Operators load a plasma chamber with one gloved hand. Design the tray that slides out to them. It takes a 100 mm wafer lying flat, or parts up to 2 kg in all.

Lengths start at the chamber's rear wall, which stops the tray when it is pushed in. Two earthed steel rails have grooves at least 2.5 mm high, 136 mm apart at their bottoms and 120 mm at their edges. They support the tray up to 225 mm; from 150 mm on the grooves are at least 4 mm high. A 3 mm pin stands in each groove at 221 mm, the two 132 mm apart, 1.6 mm high. The tray must stop on them after 150 mm, and come out when lifted over them.

Room: 240 mm long, 36 mm high above the tray's floor. Gas enters above the tray and leaves below it by a 16 mm port. The tray is the earthed electrode of an oxygen or argon plasma. Take 20 N on its front edge when drawn out. 200 a year.

One folded sheet makes the whole tray: 2 mm aluminium 5052-H32, cut by laser and left bare, so that it is earthed through the rails. It slides in the 2.5 mm grooves with 0.5 mm of play. Drawn out, it lies wholly in their 4 mm part and has 2 mm, enough to lift it over the 1.6 mm pins.

It is 230 mm long and 128 mm wide, which passes between the pins with 0.5 mm a side. From 6 to 69.5 mm off the rear wall it widens to 135 mm. That heel meets the pins after 150 mm, while 69 mm of the tray still lies on the grooves.

Both ends are turned up 14 mm to keep parts on. They are 116 mm wide, so they pass between the rails.

The floor has 170 holes of 5 mm, about 3,300 mm² in all against the port's 201, so gas passes through it even beside a wafer. Across a row of holes 78 mm of metal remain. 20 N at 155 mm gives 3,100 / 52 = 60 MPa, against a yield of about 190. The front edge dips by an estimated 13 mm, still to be tested.

The model, in CadQuery:

```python
"""Tray. Its wider heel meets the stop pins while it still lies well in the rails.

The origin is the middle of its underside; its rear end, which meets the chamber's rear wall, is at y = 115.
"""

import cadquery as cq

BORE = 140
CHAMBER_L = 240
TRAY_W = 128
TRAY_HEEL_W = 135
TRAY_L = 230
TRAY_T = 2
TRAY_LIP = 14
TRAY_TRAVEL = 150
TRAY_RAIL_W = 10
TRAY_RAIL_Y = 120
TRAY_PIN_D = 3
TRAY_PIN_Y = 101
PERFORATION = 5
PERFORATION_PITCH = 12
TRAY_FIELD = (10, 17)


def trough(width, length, height, r):
    """Block on z = 0 with its two lower cross edges rounded."""
    return (
        cq.Workplane("XY")
        .box(width, length, height, centered=(True, True, False))
        .edges("|X and <Z")
        .fillet(r)
    )


half = TRAY_L / 2
wing, heel = half - 3 * TRAY_T, TRAY_RAIL_Y - TRAY_PIN_Y + TRAY_PIN_D / 2 + TRAY_TRAVEL - CHAMBER_L + half
width = BORE - 2 * TRAY_RAIL_W - 4

folded = trough(width, TRAY_L, TRAY_LIP, 2 * TRAY_T).cut(
    trough(width, TRAY_L - 2 * TRAY_T, TRAY_LIP, TRAY_T).translate((0, 0, TRAY_T))
)

wings = (
    cq.Workplane("XY")
    .polyline([
        (-TRAY_W / 2, -wing),
        (TRAY_W / 2, -wing),
        (TRAY_W / 2, heel),
        (TRAY_HEEL_W / 2, heel),
        (TRAY_HEEL_W / 2, wing),
        (-TRAY_HEEL_W / 2, wing),
        (-TRAY_HEEL_W / 2, heel),
        (-TRAY_W / 2, heel),
    ])
    .close()
    .extrude(TRAY_T)
    .edges("|Z and (<Y or >Y)")
    .fillet(3)
)

perforations = (
    cq.Workplane("XY")
    .rarray(PERFORATION_PITCH, PERFORATION_PITCH, *TRAY_FIELD)
    .circle(PERFORATION / 2)
    .extrude(TRAY_T)
)

result = folded.union(wings).cut(perforations)
```
